The lower half of a soft robot thumb needs a skin that joins the glove at the palm to the skin of the thumb's tip.

Distances s run along the thumb from its root.

- Glove collar: radius 12.6 mm, s 0 to 4; the glove's outside there has radius 13.5 mm.
- Tip skin: begins at s 42 with outside radius 11.2 mm, and laps over this skin to s 46 with a bore of radius 10.08 mm.
- Inside: a knitted sleeve of radius 9 mm, which bends by 90° between s 5 and 36 about a strap on its palm side.
- Beyond the sleeve, s 41 to 47: an aluminium divider of radius 9 mm, with a flat on its back for a small circuit board.
- Strap: 4 mm wide, its top at radius 9.2 mm, or 9.44 mm at its sewn ends; thin wires lie beside it.
- Touch sensor on the strap at s 34.5: 3.5 mm across, 0.8 mm high.
- The skin must hinder bending as little as possible, and holds no air.

Ten a year.

Bending is what decides the material. Opposite the strap, the skin must grow by about (9.1 + 10.5) × π/2 = 31 mm on a length of 31 mm, so it doubles. Very soft silicone, 30 Shore 00, does that with little force. It is cast in a mould round a loose core, off which the soft skin can be stretched.

The outside tapers evenly from 13.5 mm radius at the glove to 11.2 mm at the tip skin. The bore has 12.6 mm radius over the glove's collar, then narrows to 8.96 mm, so the skin sits lightly stretched on the sleeve. At the far end a thinner spigot, 4 mm long, goes into the tip skin. Both laps are bonded.

A shallow groove along the palm side gives strap and wires room out to 9.7 mm. A pocket takes the sensor, with about 1.4 mm of silicone over it, so touch still reaches it.

CAD program (OpenSCAD, mm):

```openscad
// Thumb root skin.

$fn = 96;
eps = 1;

LONG_FINGER = 98;
CUFF = 5;      // clamped end of a chamber
FLANGE = 3;    // its plug's collar
PAD = 10;      // fingertip beyond the last cuff
FOLD_CREST_R = 8.5;
KNIT_T = 0.5;
SKIN_T = 1.1;
STRAP_T = 0.2;
STRAP_GAP = 0.04;
STRAP_R = FOLD_CREST_R + KNIT_T + STRAP_T / 2;
SKIN_GRIP = 0.04;  // the skin is stretched over the knit
SKIN_R = FOLD_CREST_R + KNIT_T + SKIN_T - SKIN_GRIP;
THUMB_ROOT_R = 13.5;
THUMB_MID_R = 11.2;
// the skin's room for strap and leads, along each chamber's palm side
WELT_AT = 2.6;
WELT_R = 7.1;
WELT_FROM = 0.5;
WELT_RAMP = 3;
// the glove's lengths overlap, and are bonded with silicone adhesive
LAP_L = 4;
LAP_T = 0.9;
// force sensors sit on the straps, 1 mm and more above the knit, and so take the grip first
PAD_D = 3.5;
PAD_T = 0.8;
PAD_AT = 6.5;
LONG = (LONG_FINGER - 4 * CUFF - 2 * FLANGE - PAD) / 2;

SKIN_BORE_R = SKIN_R - SKIN_T;
SEAM = -FLANGE - LAP_L / 2;  // the seam over the divider, from the start of the tip chamber

// From the start of one chamber to that of the next.
function pitch(bend) = 2 * (CUFF + FLANGE) + bend;

// A round solid through the radii [r, s].
module hose(profile) {
    rotate_extrude()
        polygon(concat(
            [[0, profile[0][1]]],
            profile,
            [[0, profile[len(profile) - 1][1]]]
        ));
}

// Room for strap and leads.
module welt_room(bend) {
    end = 2 * CUFF + bend;
    translate([-WELT_AT, 0, 0])
        hose([
            [WELT_R - WELT_RAMP / 2, WELT_FROM],
            [WELT_R, WELT_FROM + WELT_RAMP],
            [WELT_R, end - WELT_FROM - WELT_RAMP],
            [WELT_R - WELT_RAMP / 2, end - WELT_FROM]
        ]);
}

// A pocket for the force sensor on the far lap of the chamber's strap.
module pad_pocket(bend) {
    top = STRAP_R + STRAP_T / 2;
    lap = top + STRAP_T + STRAP_GAP;
    translate([0, 0, 2 * CUFF + bend - PAD_AT])
        rotate([0, -90, 0])
            cylinder(d = PAD_D, h = lap + PAD_T);
}

// Its root goes over a collar of the glove, and its end into the tip skin.
module root_skin(bend, root_r, mid_r) {
    seam = pitch(bend) + SEAM;
    step = (mid_r + SKIN_BORE_R) / 2;
    seat = root_r - LAP_T;
    taper = seat - SKIN_BORE_R;

    difference() {
        hose([
            [root_r, 0],
            [mid_r, seam],
            [step, seam],
            [step, seam + LAP_L]
        ]);
        hose([
            [seat, -eps],
            [seat, LAP_L],
            [SKIN_BORE_R, LAP_L + 3 * taper],
            [SKIN_BORE_R, seam + LAP_L + eps]
        ]);
        welt_room(bend);
        pad_pocket(bend);
    }
}

root_skin(LONG, THUMB_ROOT_R, THUMB_MID_R);
```
